- Purpose: anchors ten of a pram wheel's spokes at one end of its hub. Two to a wheel, four to a pram: 8,000 a year.
- Datum: the end face of the hub's barrel, a tube of 14 mm outside and 12 mm bore, which the flange bears on. Heights count away from the barrel.
- A bush of 12.1 mm is pressed through the flange into the barrel.
- Spokes: 2 mm wire with 3.6 mm heads, 36 degrees apart, put in from the hub's inside. Their lines cross radius 19 mm at height 4.6 mm and lean 9.7 degrees back toward the rim.
- Pull: 200 N a spoke, and twice that while the wheel is laced.
- On the outer one of each wheel, a domed cap of 39 mm bore slips over the flange, its edge at height 6.5 mm, and is crimped there.
- Outdoor use; visible.

The spokes pull almost square to the axle, so they need a wall that runs along it, with room inside for their heads. A cup does this in one piece. It is drawn from 1 mm DC01 sheet, 39 mm across to suit the cap, then pierced and chromed.

The wall is 9 mm high, which gives the cap 2.5 mm to grip. The corner is 3 mm outside and 2 inside. The spoke holes start at height 3.3 mm, just clear of that bend, and end at 5.9 mm, below the cap's edge.

They are 2.6 mm, so that the leaning wire passes. Under a 3.6 mm head that leaves a ring of 4.9 mm²: 41 MPa in use and 82 while lacing. The floor's hole is 12 mm, the same as the barrel's bore, so the bush grips both.

The model, in FreeCAD:

```python
"""Large flange."""

import FreeCAD as App
import Part
from FreeCAD import Vector

SPOKES = 20
SPOKE_HOLE = 2.6
SPOKE_Z = 18.6
BARREL_L = 28
FLANGE_R, FLANGE_H, FLANGE_T, FLANGE_HOLE = 19.5, 9, 1, 12


def rounded_cylinder(radius, height, z, fillet):
    """Upright cylinder standing at z, with its bottom edge rounded."""
    body = Part.makeCylinder(radius, height, Vector(0, 0, z))
    bottom = [e for e in body.Edges if abs(e.CenterOfMass.z - z) < 0.001]
    return body.makeFillet(fillet, bottom)


outside = rounded_cylinder(FLANGE_R, FLANGE_H, 0, 3 * FLANGE_T)
inside = rounded_cylinder(FLANGE_R - FLANGE_T, FLANGE_H, FLANGE_T, 2 * FLANGE_T)
axle_hole = Part.makeCylinder(FLANGE_HOLE / 2, 3 * FLANGE_T, Vector(0, 0, -FLANGE_T))
flange = outside.cut(inside).cut(axle_hole)

spoke_hole = Part.makeCylinder(
    SPOKE_HOLE / 2,
    6 * FLANGE_T,
    Vector(FLANGE_R - 3 * FLANGE_T, 0, SPOKE_Z - BARREL_L / 2),
    Vector(1, 0, 0),
)
count = SPOKES // 2
spoke_holes = [
    spoke_hole.rotated(Vector(0, 0, 0), Vector(0, 0, 1), i * 360 / count)
    for i in range(count)
]

result = flange.cut(spoke_holes)
Part.show(result)
```
